A welded stack of stator sheets needs a firm, true face at each end, where the motor's brackets locate.

- The stack is 42 long. Over both finished joint faces the stator must measure 51 within 0.05, though the stack varies by up to 0.25.
- The sheets are 130 across, with fluted corners and eight grooves for bars 8 wide and 3 deep, which are welded to stack and plates.
- Each bracket has a bore of 120, 4 deep, to centre the stator.
- Coil ends pass through, out to a diameter of 111.6.
- Four M5 bolts run the length of the motor, at (-57.5, 32.5) from the axis and each quarter turn, seen from the front.
- Rotor and bore must run true within a gap of 0.6.
- 6,000 a year, two to a motor.

The plate must weld to the stack and hold a turned face, so it is S235. Laser cutting gives it the sheets' outline and bar grooves without a press tool.

It is cut from plate as thick as the face and spigot together, 4.5 + 3.5 = 8. Joint face and spigot are turned after welding, true to the stack's bore. That takes out both the weld's distortion and the 0.25 in the stack.

- The spigot is 119.94, which gives 0.06 of play in the bracket. At 3.5 high it stays 0.5 off the floor of the bore, so the flat faces meet first.
- The opening of 115 clears the coil ends by 1.7 all round.
- The bolt pattern has a hand, and the second plate is turned over. Eight holes of 5.5, four for each hand, let one plate serve both ends.

CAD program (build123d, mm):

```python
"""End plate."""

from functools import cache
from math import cos, radians, sin
from build123d import *

FRAME = 130
HALF = FRAME / 2
FLAT_W, RIB_R, FLUTE_R = 80, 6, 5       # width across the ribs of a side, their radius, radius beside a flute's floor
TIE_AT = (-57.5, 32.5)
TIE_HOLE = 5.5
LEAD_IN = 0.5
QUARTERS = (0, 90, 180, 270)
PLATE_T = 4.5
SEAM_AT = 24.5
SEAM_W = 8
SEAM_DEPTH = 3
SEAM_PLAY = 0.05
SPIGOT_D, SPIGOT_H, PLATE_ID, SPIGOT_PLAY = 120, 3.5, 115, 0.06


def polar(r, angle):
    return r * cos(radians(angle)), r * sin(radians(angle))


def turned(point, angle):
    c, s = polar(1, angle)
    return point[0] * c - point[1] * s, point[0] * s + point[1] * c


TIE_HOLES = [turned(TIE_AT, a) for a in QUARTERS]


def half_section(points, rounds=None):
    """The (r, z) outline of a round feature, to be revolved; rounds: {corner: radius}."""
    with BuildSketch(Plane.XZ) as section:
        with BuildLine():
            Polyline(*points, close=True)
        make_face()
        for corner, radius in (rounds or {}).items():
            fillet(section.vertices().sort_by_distance((*points[corner], 0))[0], radius)
    return section.sketch


@cache
def frame_outline(grow=0.0):
    """A round yoke with a flat between two ribs on each side; the flutes between them clear the mounting screws."""
    with BuildSketch() as outline:
        Rectangle(FRAME + 2 * grow, FLAT_W + 2 * grow)
        Rectangle(FLAT_W + 2 * grow, FRAME + 2 * grow)
        Circle(HALF + grow - 0.01)
        fillet([v for v in outline.vertices() if Vector(v).length > HALF + 5], RIB_R + grow)
        fillet([v for v in outline.vertices() if Vector(v).length < HALF + 1], FLUTE_R - grow)
    return outline.sketch


SEAMS = [Rot(0, 0, a) * Pos(HALF, side * SEAM_AT) for a in QUARTERS for side in (1, -1)]


@cache
def stack_outline():
    """The frame's outline with eight grooves for the seam bars."""
    with BuildSketch() as outline:
        add(frame_outline())
        with Locations(*SEAMS):
            RectangleRounded(2 * SEAM_DEPTH, SEAM_W + 2 * SEAM_PLAY, 1, mode=Mode.SUBTRACT)
    return outline.sketch


PLATE_HOLES = TIE_HOLES + [(x, -y) for x, y in TIE_HOLES]   # both hands, so that one plate serves either end

r, top = (SPIGOT_D - SPIGOT_PLAY) / 2, PLATE_T + SPIGOT_H
with BuildPart() as plate:
    extrude(stack_outline(), amount=PLATE_T)
    revolve(half_section([(0, PLATE_T), (r, PLATE_T), (r, top - LEAD_IN), (r - LEAD_IN, top), (0, top)]), Axis.Z)
    Cylinder(PLATE_ID / 2, 3 * top, mode=Mode.SUBTRACT)
    with Locations(*PLATE_HOLES):
        Cylinder(TIE_HOLE / 2, 3 * top, mode=Mode.SUBTRACT)

result = plate.part
```
